- Seats a balance's removable pan on its post.
- Datum: underside of the pan, which is 0.6 mm stainless sheet, 91 mm across, with a flat middle of 75 mm.
- Post: brass cone, 8 mm across at its base, 11.4 mm below datum, and 5.4 mm across at its tip, 6.5 mm higher.
- A fixed collar of 28 mm bore surrounds the post; its rim is 2.4 mm below datum. Touching it would spoil the reading, and the post can sink 1 mm when overloaded.
- Load: 2.2 N anywhere on the pan in use; up to 50 N when someone leans on it.
- The pan is lifted off by hand for cleaning with water or ethanol, and must return to the same place without play.
- One per balance, 3,000 a year.

Returning to one place without play means a taper on a taper. The hub is turned from 304 bar, the pan's own metal, so it can be welded under the pan and wiped with the same liquids.

Its socket opens at 8 mm and narrows at the cone's rate, 0.4 mm on the diameter per millimetre. The taper runs on to 7.5 mm depth and the bore ends deeper still, so the 6.5 mm cone never touches the bottom and always seats on its flanks.

The body is 12 mm across, which leaves a 2 mm wall at the mouth before its 0.5 mm chamfer. At the top a flange of 24 mm, 1.5 mm thick, spreads an off-centre load into the thin sheet. It stays above the collar's rim in use, and when the post sinks it still has 2 mm of air all round. The flange is faced flat for welding, and pan and hub are polished together afterwards.

CAD program (OpenSCAD, mm):

```openscad
// Pan hub. z = 0 is the socket's mouth, level with the base of the post's cone;
// the datum, the pan's underside, lies at z = HUB_H, 11.4 mm up.
// PAN_Z (the pan's rim) and CONE_Z (the cone's base) are heights in the whole balance.

$fn = 96;

PAN_T = 0.6;
PAN_Z = 102;
DISH_H = 1;
POST_D = 8;
CONE_Z = 89;
CONE_H = 6.5;
CONE_TIP = 5.4;
HUB_D = 12;
HUB_FLANGE = 24;
HUB_H = PAN_Z - DISH_H - PAN_T - CONE_Z;
HUB_OUTSIDE = [
    [HUB_D / 2 - 0.5, 0],
    [HUB_D / 2, 0.5],
    [HUB_D / 2, HUB_H - 1.5],
    [HUB_FLANGE / 2, HUB_H - 1.5],
    [HUB_FLANGE / 2, HUB_H]
];
HUB_SOCKET = [
    [2.5, CONE_H * (POST_D - 5) / (POST_D - CONE_TIP)],
    [POST_D / 2, 0]
];
outline = concat(HUB_OUTSIDE, [[0, HUB_H], [0, 9.5], [2.5, 8]], HUB_SOCKET);

rotate_extrude()
    polygon(outline);
```
